This cover closes the middle of a round light on the flank of a restaurant robot, the right one as you face the robot. Take the light's level axis as datum, where it meets the outer face of a steel bracket. The body's surface passes 25 mm outside that face at the axis and falls away by less than 10 mm toward the cover's edge. A glowing ring surrounds the cover and starts at 63.5 mm radius. From the front, a dark band with a rounded end runs in to 3 mm ahead of the axis, from 35 mm below it to 17.5 above. The bracket offers two 4.5 mm holes: 8 mm behind and 44 above the axis, and 32 behind and 30 above. Its face also lies behind the cover 44 mm below the axis, from 60 ahead of it to 35 behind. A lamp on that face starts at 56 mm radius. No fixing may show outside. Chair legs knock the cover and mops wet it. We need 3,000 a year.

The cover must continue a curved surface and hide its fixings, so I mould it in white ABS with a 3 mm wall. The outline is a disc of 63.4 mm radius, which leaves 0.1 mm to the ring for glue. A rounded notch clears the band's end by 0.6 mm.

Two bosses, 7.6 mm across, run inward to the bracket's face, and thread-forming screws enter them from behind. Their 3.3 mm cores and slight draft let them leave the mould along the light's axis, the same way as the cover.

On the bosses alone, the cover would be too weak for chair legs. Both bosses stand above and behind the axis, and the lower edge overhangs the line between them by 96 mm. Each boss has a section modulus of 41 mm³, so at 40 MPa the two carry 3.3 N m, which a push of 34 N at that edge reaches. So two props without screws stand 44 mm below the axis, one 25 ahead of it and one 15 behind. Each is a tube, 8 mm across and with a 1.8 mm wall at its foot, that ends 0.3 mm short of the bracket's face; the front one clears the lamp by 1.6 mm. A push at the lower edge closes that gap and then bears on the bracket. The edge lies 19 mm below the props and the bosses 74 and 88 above them, so the push no longer bends the bosses but pulls at them, with about a quarter of its force.

Plain bosses might also show as sink marks: at their feet their walls are 2.6 mm thick, where a 3 mm skin allows about 1.8. So a groove round each foot, 1.5 mm wide, and the core inside it both reach 0.9 mm into the skin. The largest ball that fits into the plastic there is then 2.9 mm across instead of 3.6, so the foot is no thicker than the skin.

The disc's lowest 0.5 mm is cut flat. The gate sits on that flat, so its remnant stays clear of the light ring.

The model, in FreeCAD:

```python
"""Right side cover, in the robot's frame: the origin lies on the floor between the drive wheels, x points out of the cover, y to the rear and z up.

The brief's datum lies at (214, -30, 170). The tables shape the robot's whole body, of which this cover is a patch.
"""

import math
import FreeCAD as App
import Part
from FreeCAD import Vector

X = Vector(1, 0, 0)
Z = Vector(0, 0, 1)
WALL = 3  # large covers
GAP = 0.6  # seams
LEAN = 0.03  # draft on both sides of the widest line
MID = -30  # widest line of the base, where its front and rear covers part
SEAM = -112  # where the white front of the column meets its dark back
FRONT = [(-20, 172, -196, MID, 2.5), (18, 203, -209, MID, 2.5), (43, 216, -215, MID, 2.5), (107, 235, -236, MID, 2.4), (170, 239, -248, MID, 2.4),
         (270, 216, -247, -42, 2.5), (372, 172, -242, -86, 2.7), (470, 164, -238, SEAM, 2.5), (760, 147, -217, SEAM, 2.4), (1010, 127, -200, SEAM, 2.25),
         (1085, 120, -194, SEAM, 2.2), (1130, 114, -183, -105, 2.2), (1172, 105, -142, -88, 2.2)]
SHOULDER = [(235, 238, -248, MID, 2.4), (256, 233, -247, MID, 2.4), (271, 218, -246, MID, 2.6), (287, 200, -245, -34, 2.8), (318, 183, -244, -52, 2.8)]
FLANK = sorted(FRONT[:5] + SHOULDER + FRONT[6:])  # toward the sides the waist steps in over a shoulder
TAIL = [(-20, 226), (18, 244), (43, 252), (107, 265), (170, 270), (235, 269), (252, 265), (265, 257), (300, 232)]  # z, rear of the base
HAUNCH, HAUNCH_Z = 3, (10, 190)  # between these heights the rear gains as much in fullness, to cover its castors
LAP_TUCK = 1.4
DECK = [(246, 234, -247, MID, 268, 2.4), (265, 228, -244, MID, 262, 2.4), (280, 218, -200, MID, 252, 2.45), (291, 203, -205, MID, 238, 2.5),
        (299, 188, -230, MID, 222, 2.6), (302, 174, -230, MID, 205, 2.7)]
FOOT, FOOT_BLEND = (43, 22, 32, 36), (1.4, 1.8)  # bulge over a front castor: bearing from the front, angles before and past it, rise; its inner blend is the crisper
FOOT_Z, FOOT_H = 30, 96
BAND_END = -33
BAND_EDGE = [(-270, 107), (-198, 133.2), (BAND_END, 135)]  # lower edge of the grey band from the side: y, z
BAND_TOP = [(-270, 190), (BAND_END, 187.5)]  # its level edges slope by their draft
RING_Z, RING_R, RING_W = 170, 71, 7  # side light
SIDE_GATE_Z = RING_Z - RING_R + GAP + RING_W + 0.5  # a flat on the side cover's edge keeps its gate off the light
SHOULDER_Z = 264
SIDE_X = 214
SIDE_BOSSES = [(-22, 214), (2, 200)]
SIDE_PROPS, PROP_GAP = [(-55, 126), (-15, 126)], 0.3  # y, z; they end short of the bracket, so that the bosses seat first
GROOVE = 0.9  # depth in the skin, at the bosses' feet


def curve(rows, key):
    """The row at key, on a smooth curve through the rows that never overshoots them."""
    k = min(max(sum(r[0] <= key for r in rows) - 1, 0), len(rows) - 2)

    def rate(i, j):
        i = min(max(i, 0), len(rows) - 2)
        return (rows[i + 1][j] - rows[i][j]) / (rows[i + 1][0] - rows[i][0])

    def slope(i, j):
        p, q = rate(i - 1, j), rate(i, j)
        return 2 * p * q / (p + q) if p * q > 0 else 0

    a, b = rows[k], rows[k + 1]
    h = b[0] - a[0]
    t = (key - a[0]) / h
    return [(1 + 2 * t) * (1 - t) ** 2 * a[j] + t * t * (3 - 2 * t) * b[j] + h * t * (1 - t) * ((1 - t) * slope(k, j) - t * slope(k + 1, j)) for j in range(1, len(a))]


def steps(first, last, count):
    return [first + (last - first) * k / count for k in range(count + 1)]


def oval(half, depth, full, turn, lean=0.0):
    """A point of a superellipse about its centre, turn degrees from the front (-y) toward +x."""
    s, c = math.sin(math.radians(turn)), math.cos(math.radians(turn))
    r = (abs(s) ** full + abs(c) ** full) ** (-1 / full)
    return (half - lean * depth * r * c) * r * s, -depth * r * c


def ease(t):
    t = min(max(t, 0), 1)
    return t * t * (3 - 2 * t)


def pushed(x, y, rise):
    return x * (1 + rise / math.hypot(x, y)), y * (1 + rise / math.hypot(x, y))


def with_feet(x, y, z):
    bearing, (at, before, past, rise), (inner, outer) = math.degrees(math.atan2(abs(x), -y)), FOOT, FOOT_BLEND
    share = max(1 - ((bearing - at) / (before if bearing < at else past)) ** 2 - (max(z - FOOT_Z, 0) / FOOT_H) ** 2.6, 0)
    return pushed(x, y, rise * share ** (inner + (outer - inner) * ease((bearing - at) / 36 + 0.5)))


def front_face(z, turn):
    share = ease((abs(turn) - 28) / 44)
    half, nose, mid, full = (a + (b - a) * share for a, b in zip(curve(FRONT, z), curve(FLANK, z)))
    x, y = with_feet(*oval(half, mid - nose, full, turn, LEAN), z)
    return Vector(x, mid + y, z)


def rear_face(z, turn):
    half, _, _, full = curve(FLANK, z)
    share = ease((90 - abs(turn % 360 - 180)) / 10) * ease((z - SHOULDER[0][0]) / (SHOULDER_Z - SHOULDER[0][0]))  # toward its top edge it takes the plan of the body above it
    full += (DECK[1][5] - full) * share + HAUNCH * ease((HAUNCH_Z[1] - z) / (HAUNCH_Z[1] - HAUNCH_Z[0])) ** 2
    x, y = oval(half - LAP_TUCK * share, curve(TAIL, z)[0] - MID, full, turn, -LEAN)
    return Vector(x, MID + y, z)


def base_face(z, turn):
    return (front_face if math.cos(math.radians(turn)) > 0 else rear_face)(z, turn)


def skin(face, levels, turns, inset=0.0):
    """The solid behind a face, lofted through sections that lie inset from it. Each is closed by a chord."""
    wires = []
    for s in levels:
        ring = []
        for t in turns:
            normal = (face(s, t + 0.2) - face(s, t - 0.2)).cross(face(s + 0.1, t) - face(s - 0.1, t)).normalize() if inset else Z
            ring.append(face(s, t) - normal * inset)
        if s in (levels[0], levels[-1]):
            ring = [Vector(p.x, p.y, s + (inset if s == levels[0] else -inset)) for p in ring]
        spline = Part.BSplineCurve()
        spline.interpolate(Points=ring, Parameters=[float(k) for k in range(len(ring))])
        wires.append(Part.Wire([spline.toShape(), Part.LineSegment(ring[-1], ring[0]).toShape()]))
    return Part.makeLoft(wires, True, False, False, 8)


def side_skin(inset):
    return skin(base_face, steps(72, 264, 12), steps(54, 126, 12), inset)


def peg(at, way, d, length, draft):
    return Part.makeCone(d / 2, d / 2 + length * math.tan(math.radians(draft)), length, at, way)


def bosses(points, way, length, screw=4.2):
    """Cored bosses for thread-forming screws, from their free ends toward the wall."""
    return [peg(p, way, 1.8 * screw, length, 0.6).cut(peg(p, way, round(0.78 * screw, 1), length, -0.55)) for p in points]


def props(points, way, length):
    """Tubes without screws, from their free ends toward the wall, where they are 8 across and 1.8 thick."""
    return [peg(p, way, 7.6, length, 0.6).cut(peg(p, way, 4.8, length, -0.6)) for p in points]


def lifted(points, by):
    return [(y, z + by) for y, z in points]


def band(first, last, grow=0.0):
    """The grey band from the side, as a prism between two x."""
    (nose, knee, low), (front, high) = lifted(BAND_EDGE, -grow), lifted(BAND_TOP, grow)
    r = (high[1] - low[1]) / 2 - 0.5
    low, high = (BAND_END + grow, low[1]), (BAND_END + grow, high[1])
    points = [Vector(first, y, z) for y, z in (nose, knee, low, high, front, nose)]
    solid = Part.Face(Part.makePolygon(points)).extrude(X * (last - first))
    for (y, z), radius in ((knee, 120), (low, r), (high, r)):
        corner = [e for e in solid.Edges if math.hypot(e.CenterOfMass.y - y, e.CenterOfMass.z - z) < 0.001]
        solid = solid.makeFillet(radius, corner)
    return solid


def side_disc(radius):
    """A disc about the side light's axis, less the end of the band."""
    first, last = SIDE_X - 10, 260
    centre = Vector(first, MID, RING_Z)
    disc = Part.makeCylinder(radius, last - first, centre, X)
    disc.rotate(centre, X, 90)  # the cylinder's seam falls within the band
    return disc.cut(band(first, last, GAP))


def boss_groove(y, z):
    """Room that reaches into the skin round a boss and at the end of its core, against sink marks."""
    return side_skin(WALL - GROOVE).common(peg(Vector(SIDE_X, y, z), X, 11.4, 28, -0.5))


def make_side_cover_right():
    room = side_skin(WALL).multiFuse([boss_groove(y, z) for y, z in SIDE_BOSSES])
    for boss in bosses([Vector(SIDE_X, y, z) for y, z in SIDE_BOSSES], X, 28):
        room = room.cut(boss)
    for prop in props([Vector(SIDE_X + PROP_GAP, y, z) for y, z in SIDE_PROPS], X, 28):
        room = room.cut(prop)
    cover = side_skin(0).common(side_disc(RING_R - GAP - RING_W))
    cover = cover.cut(Part.makeBox(100, 200, SIDE_GATE_Z, Vector(180, MID - 100, 0)))
    return cover.cut(room)


result = make_side_cover_right()
Part.show(result)
```
